At a robot's tool end, the split outer ring of a crossed roller bearing has to be pressed shut and a lip seal held round the turning flange; one part does both, 800 times a year. From the bearing's tool-side face, toward the tool: the outer ring spans Ø33 to Ø41, the Ø76 housing ends at 1.2 mm with four M3 threads on Ø66 and, turned 45°, four through holes on Ø56 for the screws that hold the whole drive, while the flange has a Ø31 neck up to 4 mm and then a Ø40 disc up to 15.5, of which at least 5 mm must stay free for the tool. The seal is 40 x 47 x 4, the payload pulls with 15 N and tilts with 1.44 N m, and the part is in plain view.

The loads are small, but the ring must be thick enough to hold a seal and sink eight screw heads. I turn it from 6061, 8 mm thick and Ø76 like the housing, and anodise it dark grey because it shows.

A Ø40.96 spigot, 1.5 mm long, presses on the bearing. The housing ends 1.2 mm past the bearing, so a 0.3 mm gap stays open and the screws' force goes into the outer ring. The bore behind the spigot is Ø35, which keeps off the inner ring.

The seal lies flush in a Ø47 seat. Behind it a Ø41 step gives the disc 0.5 mm all round and at its back. All eight M3 heads are sunk 4 mm, which leaves a 4 mm web to carry their force inward. The face ends at 9.5 mm, so 6 mm of the disc stands free.

The part in CadQuery (millimetres):

```python
"""Clamp ring 11, on J6, the axis that turns the tool. The bearing's tool-side face lies at z = -27.7, and the tool toward -z."""

import cadquery as cq

WRIST = 72
FIT = 0.04
EDGE = 0.4  # lead-in of bores, pilots and shaft ends
CLEAR = 3.4
HEAD = 5.5  # ISO 4762
RING_D, RING_END, RING_SCREWS, RING_CLAMP, RING_SUNK = 76, -66, 56, 66, 4
FLANGE_D = 40
FLANGE_T = 11.5
FLANGE_ROOM = 0.5  # between the flange's back and the J6 clamp ring

ROLLER_D, ROLLER_CIRCLE = 41, 32.5  # crossed roller bearing: outside, rollers' circle
SEAL_D = 47
NOSE = FLANGE_T + 4  # from the output bearing to the hub's face
LAND = 4  # from the clamp ring's inner face to the lip seal's seat
SPIGOT = 1.5

roller_low = -27.7
face = roller_low - NOSE
J6_SEAT = -WRIST - face


def make_clamp_ring_11():
    """Presses the split outer ring shut and holds the lip seal; of steel"""
    low = RING_END - J6_SEAT
    seat = roller_low - SPIGOT
    seal_seat = seat - LAND
    room_top = face + FLANGE_T + FLANGE_ROOM

    ring = RING_D / 2
    spigot = (ROLLER_D - FIT) / 2
    bore = (ROLLER_CIRCLE + 2.5) / 2
    room = FLANGE_D / 2 + FLANGE_ROOM
    seal = SEAL_D / 2

    # half the section as (radius, z), with every outer corner broken
    section = [
        (seal + EDGE, low),
        (ring - EDGE, low),
        (ring, low + EDGE),
        (ring, seat - EDGE),
        (ring - EDGE, seat),
        (spigot, seat),
        (spigot, roller_low - EDGE),
        (spigot - EDGE, roller_low),
        (bore + EDGE, roller_low),
        (bore, roller_low - EDGE),
        (bore, room_top + EDGE),
        (bore + EDGE, room_top),
        (room, room_top),
        (room, seal_seat + EDGE),
        (room + EDGE, seal_seat),
        (seal, seal_seat),
        (seal, low + EDGE),
    ]
    body = cq.Workplane("XZ").polyline(section).close().revolve(360, (0, 0, 0), (0, 1, 0))

    # Counterbores for cap screws, and their holes.
    for pcd, start in ((RING_CLAMP, 0), (RING_SCREWS, 45)):
        body = (
            body.faces("<Z")
            .workplane(origin=(0, 0, 0))
            .polarArray(pcd / 2, start, 360, 4)
            .cboreHole(CLEAR, HEAD + 0.5, RING_SUNK)
        )
    return body


result = make_clamp_ring_11()
```
